On one side of a camera crane's boom, a motor tilts the boom through a short trunnion. This part joins trunnion and boom. The datum is the tilt axis where it meets the boom's side wall.

- Boom wall: aluminium, 10 mm thick, flat for 62 mm above and below the axis. Nothing inside can be reached, as other sections slide there.
- Trunnion: end flange 134 mm across, six M8 screws on a 112 mm circle running through it into the drive's bearing. Its 22 mm pilot goes on into the boom wall.
- The motor and its cheek hide everything within 140 mm of the axis once the boom hangs.
- Between wall and cheek there are 15.6 mm; the cheek stands still while the boom turns.
- Loads: 800 N m about the axis from the brake, and 3 kN of boom weight.
- 12 a year.

Access shapes this plate. The six trunnion screws can be tightened only before the boom is there, and the boom screws only from outside the motor. So the plate goes on the drive first, and its boom screws sit 175 mm in front of and behind the axis, where a key passes the 140 mm cheek.

The two patterns are counterbored from opposite faces. The trunnion heads sink 8.4 mm and lie below the boom's face. The boom heads sink 7 mm and stand 1 mm proud, with about 2 mm left to the cheek.

Six M8 screws at that distance share the brake torque: 800 / (6 × 0.177) = 750 N each, plus 500 N of weight.

S355, 12.7 mm thick, leaves 4.3 mm under the deeper heads. The plate is 384 mm long, 140 mm high over the trunnion's flange and 104 mm at the ends. It is laser-cut, then drilled and counterbored.

The part in CadQuery (millimetres):

```python
"""Cradle plate. z = 0 is its face on the trunnion; the boom's wall, and with it the datum, lies at z = 12.7."""

import math
import cadquery as cq

T13 = 12.7
CLEAR = {3: 3.6, 4: 4.5, 5: 5.5, 6: 6.6, 8: 9, 10: 11, 12: 13.5, 16: 17.5}  # ISO 273
SINK = {3: 6.5, 4: 8, 5: 9.5, 6: 11, 8: 14.5, 10: 17.5}
MAIN_RING = dict(bore=90, d=210, w=25, race=147.5, n=12, inner=112, outer=187, m=8, sink=8.6)


def polar(r, degrees):
    return r * math.cos(math.radians(degrees)), r * math.sin(math.radians(degrees))


def circle(pcd, count, start=0):
    return [polar(pcd / 2, start + 360 * k / count) for k in range(count)]


def grid(xs, ys):
    return [(x, y) for x in xs for y in ys]


MAIN_OUTPUT = circle(MAIN_RING["inner"], 6)
CRADLE_SCREWS = grid((-175, 175), (-36, 0, 36))

PIVOT_HOLE = 22

plate = (
    cq.Workplane("XY")
    .polyline([(192, 52), (50, 70), (-50, 70), (-192, 52), (-192, -52), (-50, -70), (50, -70), (192, -52)])
    .close()
    .extrude(T13)
    .edges("|Z").edges(">Y or <Y").fillet(40)
    .edges("|Z").edges(">X or <X").fillet(10)
)
plate = (
    plate.faces(">Z").workplane(origin=(0, 0, T13))
    .hole(PIVOT_HOLE + 0.2)
    .faces(">Z").workplane(origin=(0, 0, T13))
    .pushPoints(MAIN_OUTPUT)
    .cboreHole(CLEAR[8], SINK[8], 8.4)
    .faces("<Z").workplane(origin=(0, 0, 0))
    .pushPoints(CRADLE_SCREWS)
    .cboreHole(CLEAR[8], SINK[8], 7)
)

result = plate
```
